Staff steady the moving frame of a leg exerciser by a small fixed grip at each ankle, and this part is the grip's outer end, where the fingers hook behind it. It sits on the flat end of a post 12 mm in diameter and 17 mm long with a 5.3 mm bore, and with that end as datum an M5 × 25 socket screw, its head 8.5 mm in diameter and 5 mm high, passes through part and post into a tapped steel plate 8 mm thick. Gloved hands pull on it, disinfectant reaches it every day, and 1,000 a year are required.

Fingers need an edge to hook on, and nothing should catch a glove. The head is a plain disc turned from aluminium 6061 and anodised. At 22 mm diameter it overhangs the 12 mm post by 5 mm all round. The outer rim is rounded to 1.5 mm. The rim on the post's side, which the fingers pull on, could cut or catch a glove if it were left as a sharp corner. It is rounded to 1 mm, which leaves 4 mm of flat round the post to hook on.

The screw decides the thickness. A pocket 9 mm wide and 5 mm deep sinks its head flush, and 2 mm of metal stays beneath it, so the disc is 7 mm thick. Of the 25 mm screw, 2 mm lies in this part and 17 mm in the post, which leaves 6 mm of thread in the 8 mm plate without coming out behind. The through hole is 5.3 mm, like the post's, so that both line up on the screw.

The model, in CadQuery:

```python
"""Grip head."""

import cadquery as cq

GRIP_HEAD_D = 22
GRIP_HEAD_T = 7
GRIP_BORE, GRIP_POCKET, GRIP_SINK = 5.3, 9, 5

head = (
    cq.Workplane("XY")
    .circle(GRIP_HEAD_D / 2)
    .extrude(GRIP_HEAD_T)
    .faces(">Z")
    .edges()
    .fillet(1.5)
    .faces("<Z")
    .edges()
    .fillet(1)  # the fingers pull on this rim
)

result = (
    head.faces(">Z")
    .workplane(origin=(0, 0, GRIP_HEAD_T))
    .cboreHole(GRIP_BORE, GRIP_POCKET, GRIP_SINK)
)
```
